Two angular-contact bearings, 35 × 62 × 14 mm, stand side by side at the rear of a 30,000 rpm spindle and must be held as one unit that slides along the axis. It runs in a ground steel bore, 78 mm across and 46 mm deep, with a lip at the front end; six springs, 8 mm across and 13 mm long when fitted, stand on that lip on a 66 mm circle and push the unit rearward, leaving it 2 mm to move forward. A 4 mm pin on the same circle, midway between two springs, sticks 8 mm out of the lip to stop rotation; the shaft is 45.5 mm thick there, and the side load is about 190 N.

The carrier must slide without rattling. It is steel, to grow at the same rate as the bore it runs in, and ground to 77.98 mm for 0.02 mm of play. Two O-rings of 1.5 mm cord, in grooves 1.3 mm deep to the bore, damp vibration and centre it under light loads. Over the 0.01 mm of play on each side they resist with only some 10 N, so the 190 N side load presses the carrier onto the bore, which carries it steel on steel.

Of the 46 mm depth, 2 are for travel, so it is 44 mm long. The bearings press into a seat 28 mm deep and 0.01 mm tight. The shoulder behind them touches only the outer ring, down to 56 mm; inside that it steps back 1 mm, clear of the turning parts. A 52 mm bore lets the shaft through.

Six pockets, 8.5 mm wide and 11 mm deep, guide the springs. The pin enters a 4.5 mm hole 8 mm deep, and reaches its floor only as the carrier meets the lip.

The model, in FreeCAD:

```python
"""Bearing carrier."""

from math import cos, radians, sin
import FreeCAD as App
import Part
from FreeCAD import Vector

FRONT = Vector(0, 1, 0)


def drill(piece, out, mouths, d, depth):
    """Like holes, drilled into a face that looks toward `out`."""
    return piece.cut([Part.makeCylinder(d / 2, depth, mouth - out * depth, out) for mouth in mouths])


def polar(r, *angles):
    return [(r * cos(radians(a)), r * sin(radians(a))) for a in angles]


def circle(r, count, start=0):
    return polar(r, *(start + k * 360 / count for k in range(count)))


def on(y, places):
    return [Vector(x, y, z) for x, z in places]


REAR_BEARING = (35, 62, 14)  # ISO 15 size 7007, greased for life: dm x n is 1.46 million
CARRIER_D = 78
CARRIER_SEAT = 2 * REAR_BEARING[2]
CARRIER_L = 44
FLOAT = 2
LIP_BORE = 52
PRELOAD_R = 33
PRELOAD_D = 8
PRELOAD_L = 13
PRELOAD_AT, KEY_PIN = circle(PRELOAD_R, 6), polar(PRELOAD_R, 30)
CARRIER_OUT = [(CARRIER_D - 0.02, 0), (CARRIER_D - 0.02, CARRIER_L - 1), (CARRIER_D - 1.5, CARRIER_L)]
CARRIER_GROOVES = [(y, 2.1, CARRIER_D, CARRIER_D - 2.6) for y in (6, 26)]  # O-rings centre the carrier and damp it
CARRIER_BORE = [(REAR_BEARING[1] - 0.01, 0), (REAR_BEARING[1] - 0.01, CARRIER_SEAT), (56, CARRIER_SEAT), (56, CARRIER_SEAT + 1), (LIP_BORE, CARRIER_SEAT + 1), (LIP_BORE, CARRIER_L)]


def turn(outside, bore):
    section = [Vector(d / 2, y, 0) for d, y in outside + bore[::-1]]
    face = Part.Face(Part.makePolygon(section + section[:1]))
    return face.revolve(Vector(0, 0, 0), Vector(0, 1, 0), 360)


piece = turn(CARRIER_OUT, CARRIER_BORE)

for y, width, mouth, root in CARRIER_GROOVES:
    piece = piece.cut(turn([(mouth, y), (mouth, y + width)], [(root, y), (root, y + width)]))

# spring pockets
piece = drill(piece, FRONT, on(CARRIER_L, PRELOAD_AT), PRELOAD_D + 0.5, PRELOAD_L - FLOAT)
# key pin
piece = drill(piece, FRONT, on(CARRIER_L, KEY_PIN), 4.5, 8)

result = piece.removeSplitter()
Part.show(result)
```
